The fixed core of a drone's rotor motor: it carries the stator and both bearings, and stands on the arm.

Heights are from the mounting face, radii from the motor's axis.

- Four M5 screws from below at (±22, ±31.5), reaching 8 mm in.
- Stator: 62 mm bore, from 12 to 45 mm up, to be bonded. Its windings hang down to 9.5 mm between radii of 36 and 48 mm.
- Two bearings, 15 x 32 x 9 mm, at 2 to 11 mm and 33 to 42 mm. The lower takes the thrust; the upper slides on a spring that needs 1.5 mm below it.
- Three motor leads, 5.4 mm thick, drop side by side 41 mm from the axis, on the +y side.
- The rotating bell starts above 42 mm; its magnets reach down to 11 mm, outside a radius of 50 mm.
- Loads: 314 N upward, 18 N m of torque.
- Damp, corrosive air. 80,000 a year.

Two concentric sleeves on a flange, joined by ribs, are a natural die casting, and A380 also leads heat out of the stator. Only the seats that set the air gap and the bearing fits are turned.

The lower bearing enters from below and bears up against a shoulder, so the thrust goes straight into metal. Its seat is 31.98 mm for a press fit. The upper seat is 32.02 mm, so that ring can slide, and it is 1.5 mm deeper than the bearing for the spring.

The stator's seat is 61.96 mm across and 30 mm long, above a locating shoulder. Over that area 18 N m shears the bond by only 0.1 MPa. Six spokes, 3.6 mm thick at the foot and 2.3 mm at the top, tie the two sleeves together and leave the rest open.

The flange is 92 mm wide and 4 mm thick. Bosses raise the screw threads to 8 mm, which still clears the windings by 1.5 mm. A notch 18 mm wide passes the leads. Paint protects the casting.

CAD program (CadQuery, mm):

```python
"""Motor base. The mounting face is at z = 34, and the motor's axis is z."""

import math
import cadquery as cq

MOUNT_H = 34
MOTOR_BOLTS = [(x, y) for x in (-22, 22) for y in (-31.5, 31.5)]
BEARING_D = 32
BEARING_W = 9
BEARINGS_Z = (36, 67)
BEARING_SEATS = (BEARING_D - 0.02, BEARING_D + 0.02)
WAVE_ROOM = 1.5
BEARING_FLOORS = (BEARINGS_Z[0] + BEARING_W, BEARINGS_Z[1] - WAVE_ROOM)
STATOR_BORE = 62
STATOR_Z = 46
BASE_D, BASE_TOP = 92, 76


def slope(degrees):
    return math.tan(math.radians(degrees))


def turned(profile):
    """A profile of (radius, z) revolved about z."""
    return cq.Workplane("XZ").polyline(profile).close().revolve(360, (0, 0), (0, 1))


BASE_OUTSIDE = [(STATOR_BORE / 2 - 0.52, BASE_TOP), (STATOR_BORE / 2 - 0.02, BASE_TOP - 0.5), (STATOR_BORE / 2 - 0.02, STATOR_Z)]


def base_casting():
    rim = turned([(28.3, MOUNT_H), (BASE_D / 2, MOUNT_H), (BASE_D / 2 - 0.2, MOUNT_H + 4), (33.5, MOUNT_H + 4), (33.2, STATOR_Z),
                  (32, STATOR_Z), (31.4, BASE_TOP), (29, BASE_TOP)])
    hub = turned([(15.6, MOUNT_H), (19.4, MOUNT_H), (18.6, BASE_TOP), (15.6, BASE_TOP), (15.3, BEARING_FLOORS[1] + 0.4), (14, BEARING_FLOORS[1] + 0.4),
                  (13.5, BEARING_FLOORS[0] - 0.4), (15.3, BEARING_FLOORS[0] - 0.4)])
    spokes = (
        cq.Workplane("XY", origin=(0, 0, MOUNT_H))
        .polarArray((17 + 30) / 2, 0, 360, 6)
        .rect(30 - 17, 3.6)
        .extrude(BASE_TOP - 6 - MOUNT_H, taper=1)
    )
    boss = cq.Solid.makeCone(11 / 2, 11 / 2 - 7 * slope(3), 7)
    bosses = (
        cq.Workplane("XY", origin=(0, 0, MOUNT_H + 1))
        .pushPoints(MOTOR_BOLTS)
        .eachpoint(lambda loc: boss.moved(loc))
    )
    # way for the phase leads
    lead_way = (
        cq.Workplane(cq.Plane((0, (35 + 60) / 2, MOUNT_H + 5), (1, 0, 0), (0, 0, -1)))
        .placeSketch(cq.Sketch().rect(18, 60 - 35).vertices().fillet(3))
        .extrude(6, taper=3)
    )
    return rim.union(spokes).union(hub).union(bosses).cut(lead_way)


def make_motor_base():
    base = base_casting().cut(turned([*BASE_OUTSIDE, (35, STATOR_Z), (35, BASE_TOP)]))
    for seat, mouth, floor in zip(BEARING_SEATS, (MOUNT_H, BASE_TOP), BEARING_FLOORS):
        r = seat / 2
        chamfer_end = mouth + math.copysign(0.5, floor - mouth)
        base = base.cut(turned([(0, mouth), (r + 0.5, mouth), (r, chamfer_end), (r, floor), (0, floor)]))
    # M5 holes, through the bosses
    bolt_holes = cq.Workplane("XY", origin=(0, 0, MOUNT_H)).pushPoints(MOTOR_BOLTS).circle(5 / 2).extrude(9)
    return base.cut(bolt_holes)


result = make_motor_base()
```
